- One of two uprights that hold a sprung roller over a moving carriage.
- Datum: the seat on the base, the vertical plane through the roller's axis, and the cheek's inner face.
- Base: a nest 1 mm deep and 90.2 mm long, with a shoulder along the inner face and open outward; M4 screws from below at -35, 0 and +35 mm, 4 mm out from the inner face.
- A bridge lies on top at 113 mm, with M4 screws at ±17.5 mm.
- A hinged nip guard hangs in front of the roller. Its swing ends on the cheek's front edge, 23 mm from the roller's axis, at about 92 and 108 mm, over the first 4 mm out from the inner face.
- A brass block slides in it by 6.5 mm. Its body is 23.9 mm wide and at rest reaches from 67.3 to 89.8 mm; the roller's axis is at 79.3 mm. Its tail, from 4.15 to 8 mm out, must come to rest at 34.5 mm. A 7 mm arm at 40.5 mm reaches inward from the tail.
- The roller with its blocks must lift out upward once the bridge is off.
- Loads: 91 N upward through the bridge, 32 N along the carriage's path at the arm.
- The housing leaves 9 mm outward from the inner face.
- 1,200 a year.

The block has to come out at the top, so the cheek is a fork: a 24 mm window, open upward, between two posts 11 mm wide. The bridge later ties the posts. They share 91 N over about 75 mm² each beside the threads, well under 1 MPa, so guidance sets the sizes.

The window ends at 63.8 mm. Below it a 9 mm slot lets the arm through, and a pocket from the outside takes the tail. The pocket's floor at 34.5 mm is the stop, and its sides take the arm's thrust close to where it acts.

A web of 4 mm stays on the inner side. Milling it with the inner face as datum keeps it true although rolled plate varies in thickness.

The blank is laser-cut from 8 mm S235, then milled all round in one set-up and nickel-plated. The foot widens to 90 mm against tipping. Two 8 mm holes hold it for machining.

CAD program (CadQuery, mm):

```python
"""Cheek. Its origin is on the seat, under the roller's axis, in the middle of the plate's thickness; the inner face is at y = -4."""

import cadquery as cq

BASE_Z = 6
BASE_T = 8
BASE_TOP = BASE_Z + BASE_T
NEST = 1
SEAT_Z = BASE_TOP - NEST
BLOCK_H = 13
RISER_Z = SEAT_Z + BLOCK_H
RISER_H = 15
STEM_H = 5
PLATE_Z = RISER_Z + RISER_H + STEM_H
PLATE_T = 6
CAM_LIFT = 3
CARRIER_Z = PLATE_Z + PLATE_T
CARRIER_H = 25
ROLLER_D = 30
ROLLER_GAP = 0.3
ROLLER_Z = CARRIER_Z + CARRIER_H + ROLLER_GAP + ROLLER_D / 2
CHEEK_T, CHEEK_FOOT, CHEEK_TOP, CHEEK_H, CHEEK_KNEE, CHEEK_NECK = 8, 90, 46, 113, 45, 75
CHEEK_BOLT_XS, CHEEK_TOOLING, CHEEK_TOOLING_D = (-35, 0, 35), (25, 35), 8
GUIDE_W, GUIDE_R, GUIDE_WEB, GUIDE_SLOT = 24, 3.2, 4, 9  # the web is sized from the cheek's inner face, whatever the plate's thickness
SLIDER_DOWN = 12
SLIDER_R = 3.5
FOLLOWER_D = 9
FOLLOWER_Z = CARRIER_Z - CAM_LIFT + FOLLOWER_D / 2
ARM_DOWN = 6
BRIDGE_BOLT_X = 17.5
PITCH = {3: 0.5, 4: 0.7, 5: 0.8}
THREAD_DEEP = {3: 7, 4: 9}


def box(x0, x1, y0, y1, r=0):
    """The corners (x, y, radius) of a rectangle."""
    return [(x0, y0, r), (x1, y0, r), (x1, y1, r), (x0, y1, r)]


def mirrored(half):
    """The corners of an outline from those of its +x half."""
    return half + [(-x, y, r) for x, y, r in reversed(half)]


def outline(corners):
    """A sketch of a polygon with rounded corners."""
    points = [c[:2] for c in corners]
    shape = cq.Sketch().polygon(points + points[:1])
    for x, y, r in corners:
        if r:
            shape = shape.vertices(cq.selectors.NearestToPointSelector((x, y, 0))).fillet(r).reset()
    return shape


def tapped(plate, points, d, depth=None):
    """Blind threads down from the workplane at hand, with their core holes two pitches deeper."""
    depth = depth or THREAD_DEEP[d]
    return (
        plate.pushPoints(points)
        .hole(d, depth)
        .pushPoints(points)
        .hole(d - PITCH[d], depth + 2 * PITCH[d])
    )


GUIDE_SILL, GUIDE_FLOOR = ROLLER_Z - SLIDER_DOWN - SLIDER_R - SEAT_Z, FOLLOWER_Z - ARM_DOWN - SEAT_Z
GUIDE_POCKET = box(-GUIDE_W / 2, GUIDE_W / 2, GUIDE_FLOOR, GUIDE_SILL + 2 * GUIDE_R, GUIDE_R)
CHEEK_TOOLING_HOLES = [(-CHEEK_TOOLING[0], CHEEK_TOOLING[1]), CHEEK_TOOLING]


def guide_outline():
    """One side of a cheek's window, which is open at the top so that the roller lifts out, and of the slot under it for the block's arm."""
    return [(GUIDE_W / 2, CHEEK_H, 0), (GUIDE_W / 2, GUIDE_SILL, GUIDE_R),
            (GUIDE_SLOT / 2, GUIDE_SILL, 0), (GUIDE_SLOT / 2, FOLLOWER_Z - GUIDE_SLOT / 2 - SEAT_Z, GUIDE_R)]


def cheek_outline():
    side = [(CHEEK_FOOT / 2, 0, 0), (CHEEK_FOOT / 2, CHEEK_KNEE, 10), (CHEEK_TOP / 2, CHEEK_NECK, 10), (CHEEK_TOP / 2, CHEEK_H, 0)]
    return mirrored(side + guide_outline())


profile = outline(cheek_outline()).push(CHEEK_TOOLING_HOLES).circle(CHEEK_TOOLING_D / 2, mode="s").reset()
cheek = cq.Workplane("XZ").placeSketch(profile).extrude(CHEEK_T / 2, both=True)

# the block's tail runs outside the web, and rests on this pocket's floor
pocket = (
    cq.Workplane("XZ", origin=(0, GUIDE_WEB - CHEEK_T / 2, 0))
    .placeSketch(outline(GUIDE_POCKET))
    .extrude(-CHEEK_T)
)
cheek = cheek.cut(pocket)

cheek = tapped(cheek.faces("<Z").workplane(origin=(0, 0, 0)), [(x, 0) for x in CHEEK_BOLT_XS], 4)
cheek = tapped(cheek.faces(">Z").workplane(origin=(0, 0, CHEEK_H)), [(-BRIDGE_BOLT_X, 0), (BRIDGE_BOLT_X, 0)], 4)

result = cheek
```
